This is the shell that holds an above-knee wearer's thigh and passes each step to the artificial leg below. Heights are from the centre of its underside.

- Limb in its liner: oval, about 169 x 145 mm across at 110 mm and 182 x 156 mm at 220 mm, straight-sided above 63 mm, drawn in below to a flat end.
- Below: a 70 mm flange, centred 12 mm outward and 5 mm back, with four M5 screws 24.5 mm from its centre, at front, back, inner and outer side.
- Round the flange and the socket's end: carbon tape, wet with resin, wound on the roughened PETG to about 10 mm up at the inner front and 23 mm at the outer back. It leads the flange's load into the wall.
- Inside: an oval clamp plate, 87 x 75 mm, on a bed of polyurethane that seals the screws' holes.
- A 16 mm air valve, centred 68 mm inward, 21 mm back and 26 mm up, square to the wall.
- A seal ring slides on the inner wall and holds a vacuum.
- High at the hip, low at the groin.
- 2,240 N proof load.
- 300 a year, no two alike.

Every limb differs, so a permanent tool makes no sense. A PETG sheet drawn hot over a model of the limb needs only that model, and its smooth, clear wall suits the seal and shows the fitter how the liner lies.

The wall is 3.5 mm. Above the rounded end the sides open by about 3 degrees each, so the socket lifts off its model. The oval section keeps it from turning on the limb.

The floor is flat round the screws, where flange and clamp plate grip it, with four 5.5 mm holes for them. The wound tape leads the load from the flange into the wall, so the socket must not be worn without it. A sloping cone and a wide 70 mm blend take the load on into the sides without a sharp corner. The valve's 16.2 mm hole is drilled square to that blend.

The brim is trimmed to 220 mm on the outer side, for hold at the hip, and to 165 mm on the inner side, to free the groin. An easy curve joins the two.

CAD program (CadQuery, mm):

```python
"""Thigh socket."""

import cadquery as cq
from math import atan2, copysign, cos, radians, sin, tan

FLOOR_SCREW_R = 24.5
SOCKET_AT = (12, -5)
SOCKET_WALL = 3.5
SOCKET_CORNERS = [(42, 0, 8), (82, 31, 70), (96, 281)]  # radius, height and blend, from the socket's floor
THIGH_BRIM = [(-110, 220), (-55, 220, 70), (45, 165, 70), (110, 165)]  # high at the hip, low at the groin
OVAL = (1.02, 0.88)  # the section's width and depth against a circle, so that it can't turn on the limb
VALVE_SLOPE = 54
VALVE_TURN = 20
VALVE_D = 16


def outline(points):
    """A closed wire on XZ through points (u, v); a third number is the radius of the arc that ends there, positive if it turns right."""
    wire = cq.Workplane("XZ").moveTo(*points[0][:2])
    for p in points[1:]:
        wire = wire.radiusArc(p[:2], p[2]) if len(p) == 3 else wire.lineTo(*p)
    return wire.close()


def blended(corners):
    """Points for outline() from corners (u, v); a third number rounds that corner."""
    points = []
    for k, c in enumerate(corners):
        if len(c) == 2:
            points.append(c)
            continue
        at = cq.Vector(*c[:2])
        a = (at - cq.Vector(*corners[k - 1][:2])).normalized()
        b = (cq.Vector(*corners[(k + 1) % len(corners)][:2]) - at).normalized()
        reach = c[2] * tan(a.getAngle(b) / 2)
        start, end = at - a * reach, at + b * reach
        points += [(start.x, start.y), (end.x, end.y, copysign(c[2], -a.cross(b).z))]
    return points


def oval(section, wall):
    r = SOCKET_CORNERS[1][0]
    x, y = ((k * r - wall) / (r - wall) for k in OVAL)
    body = section.revolve(360, (0, 0, 0), (0, 1, 0)).val()
    return cq.Workplane(obj=body.transformGeometry(cq.Matrix([[x, 0, 0, 0], [0, y, 0, 0], [0, 0, 1, 0]])))


def thigh_body(wall):
    """The socket's outside, a wall further in."""
    (r0, z0, b0), (r1, z1, b1), (r2, z2) = SOCKET_CORNERS
    rise, lean = atan2(z1 - z0, r1 - r0), atan2(z2 - z1, r2 - r1)
    mitre, mean = wall / cos((lean - rise) / 2), (lean + rise) / 2
    corners = [
        (0, wall),
        (r0 - wall * tan(rise / 2), wall, b0 - wall),
        (r1 - mitre * sin(mean), z1 + mitre * cos(mean), b1 - wall),
        (r2 - wall / sin(lean), z2),
        (0, z2),
    ]
    return oval(outline(blended(corners)), wall)


def over_thigh_brim():
    """What lies above the socket's brim, as seen from the front."""
    brim = [*blended(THIGH_BRIM), (THIGH_BRIM[-1][0], 450), (THIGH_BRIM[0][0], 450)]
    return outline(brim).extrude(120, both=True)


def valve_place():
    """A point on the blend above the socket's end, and the way out there."""
    (r0, z0, _), (r1, z1, blend), _ = SOCKET_CORNERS
    rise, slope, turn = atan2(z1 - z0, r1 - r0), radians(VALVE_SLOPE), radians(VALVE_TURN)
    start = blended([(r0, z0), *SOCKET_CORNERS[1:]])[1]
    r, z = start[0] + blend * (sin(slope) - sin(rise)), start[1] + blend * (cos(rise) - cos(slope))
    at = cq.Vector(r * cos(turn) * OVAL[0], r * sin(turn) * OVAL[1], z)
    way = cq.Vector(cos(turn) / OVAL[0], sin(turn) / OVAL[1], -1 / tan(slope)).normalized()
    return at, way


VALVE_AT, VALVE_WAY = valve_place()

valve_hole = (
    cq.Workplane(cq.Plane(origin=VALVE_AT, normal=VALVE_WAY * -1))
    .circle((VALVE_D + 0.2) / 2)
    .extrude(3 * SOCKET_WALL)
)
floor_holes = (
    cq.Workplane("XY", origin=(-SOCKET_AT[0], -SOCKET_AT[1], 0))
    .polarArray(FLOOR_SCREW_R, 0, 360, 4)
    .circle(5.5 / 2)
    .extrude(2 * SOCKET_WALL)
)

socket = (
    thigh_body(0)
    .cut(thigh_body(SOCKET_WALL))
    .cut(over_thigh_brim())
    .cut(valve_hole)
    .cut(floor_holes)
)

result = socket
```
